Schuko plugs carry their earth on two side strips, which a sprung contact in the socket must touch on both sides. Datum: socket centre, z up from the strip's underside.

- The plug's strips are 32 to 33 mm apart; the plug enters from z = 38 and seats at z = 28.
- Openings in the socket floor, z = 26.3 to 28, are 4.2 mm wide and run from y = ±14.8 to ±19.8.
- The clip stands on a tray floor at z = 2.2. An earth bar lies on it at z = 3.2, with a 2 mm peg, 0.4 mm long, pointing down at y = 7.5; the two are joined permanently.
- Insulating stops bear on the inside of the spring at y = ±17.5, z = 15.3 to 16.8.
- It passes through notches 8.4 mm wide at the floor.
- Must survive repeated plugging and carry fault current.
- 1,200,000 a year, for dry indoor use.

One U of brass C260 strip, 1 mm thick, reaches both sides of the plug, so the two contacts need no wire between them. Brass conducts well and spot-welds to the earth bar.

The arms rise from the tray floor to just under the rim. This length keeps the bending low: at rest against the stops the contact points are about 30 mm apart, and a plug moves each one 1 to 1.5 mm. They are at z = 32.6, and above them the tips flare outward to lead the plug in.

The model shows the clip's free shape, with each arm bent 2.5 degrees further in than it sits in the strip. This is 1.3 mm at the contact point over the 30 mm arm, so the contact points are about 27 mm apart until the stops hold the arms out. Made to the shape in which they sit, the arms would only touch the stops, not press on them, and would grip a plug with about half the force intended. A plug bends each arm 2.3 to 2.8 mm from its free shape, not 1 to 1.5 mm, so the strip is of hard temper.

The arms are 8 mm wide up to z = 20 for force, then narrow to 3.4 mm by z = 23 to pass the floor openings. A pressed bead stiffens each narrow tip.

The flat foot has a 2.1 mm hole on each side, although the bar has one peg, so the clip can be fitted either way round. Inside bend radii are 2 mm, twice the thickness, which suits stamping.

The model, in CadQuery:

```python
"""Earth clip."""

import math

import cadquery as cq

BASE_WALL = 2.2
TOP = 38
HALF = 26.5
BEND_R = 1.1
CLIP_T, CLIP_R, CLIP_W, CLIP_Y, TIP_W, SHOULDER_Z, SHOULDER_H = 1, 2, 8, 18, 3.4, 20, 3
CLIP_Z = BASE_WALL + CLIP_T / 2
CLIP_LINE = [(0, CLIP_Z), (CLIP_Y, CLIP_Z), (CLIP_Y, 26.5), (15.3, 32.5), (17, 37.7)]  # as it sits against the stops
CLIP_PRELOAD = 2.5  # degrees that each arm is bent further in than it sits
BEAD_L, BEAD_W, BEAD_H, BEAD_BACK = 1.9, 1.3, 0.3, 2.05
DOWEL_Y = 7.5
DOWEL_HOLE = 2.1


def both_sides(line):
    return [(-y, z) for y, z in line[:0:-1]] + line[1:]


def bent_in(line, angle):
    """The line with its arm turned inward about the foot's bend."""
    (bend_y, bend_z), turn = line[1], math.radians(angle)
    arm = [(y - bend_y, z - bend_z) for y, z in line[2:]]
    return line[:2] + [
        (bend_y + y * math.cos(turn) - z * math.sin(turn), bend_z + y * math.sin(turn) + z * math.cos(turn))
        for y, z in arm
    ]


def bent_strip(line, thickness, width, radius=BEND_R):
    points = [cq.Vector(*point) for point in line]

    def aside(way):
        return way.cross(cq.Vector(0, 0, 1)) * (thickness / 2)

    start = points[0] + aside((points[1] - points[0]).normalized())
    strip = cq.Workplane("YZ").moveTo(start.x, start.y)
    for side in (points, points[::-1]):  # up one face of the strip, back down the other
        for before, corner, after in zip(side, side[1:], side[2:]):
            way_in = (corner - before).normalized()
            way_out = (after - corner).normalized()
            setback = (radius + thickness / 2) * math.tan(way_in.getAngle(way_out) / 2)
            bend_start = corner - way_in * setback + aside(way_in)
            bend_end = corner + way_out * setback + aside(way_out)
            strip = strip.lineTo(bend_start.x, bend_start.y).tangentArcPoint(bend_end, relative=False)
        for end in (side[-1] + aside(way_out), side[-1] - aside(way_out)):
            strip = strip.lineTo(end.x, end.y)
    return strip.close().extrude(width / 2, both=True)


free_line = bent_in(CLIP_LINE, CLIP_PRELOAD)  # the shape to make
knee, tip = [cq.Vector(0, *point) for point in free_line[-2:]]
way = (tip - knee).normalized()
lead_in = cq.Plane(origin=tip - way * BEAD_BACK, xDir=way, normal=cq.Vector(0, -way.z, way.y))

dowel_holes = (
    cq.Workplane("XY", origin=(0, 0, BASE_WALL))
    .rarray(1, 2 * DOWEL_Y, 1, 2)
    .circle(DOWEL_HOLE / 2)
    .extrude(CLIP_T)
)

# wide arms for force, narrow tips
shoulders = (
    cq.Workplane("XZ")
    .polyline([(CLIP_W / 2, SHOULDER_Z), (CLIP_W / 2, TOP), (TIP_W / 2, TOP), (TIP_W / 2, SHOULDER_Z + SHOULDER_H)])
    .close()
    .extrude(HALF, both=True)
    .mirror("YZ", union=True)
)

clip = bent_strip(both_sides(free_line), CLIP_T, CLIP_W, CLIP_R).cut(dowel_holes).cut(shoulders)


def beads(face):
    return (
        cq.Workplane(lead_in)
        .workplane(offset=face)
        .slot2D(BEAD_L + 2 * BEAD_H, BEAD_W + 2 * BEAD_H)
        .extrude(BEAD_H, taper=45)
        .mirror("XZ", union=True)
    )


# a bead stiffens each tip
clip = clip.union(beads(CLIP_T / 2)).cut(beads(-CLIP_T / 2))

result = clip
```
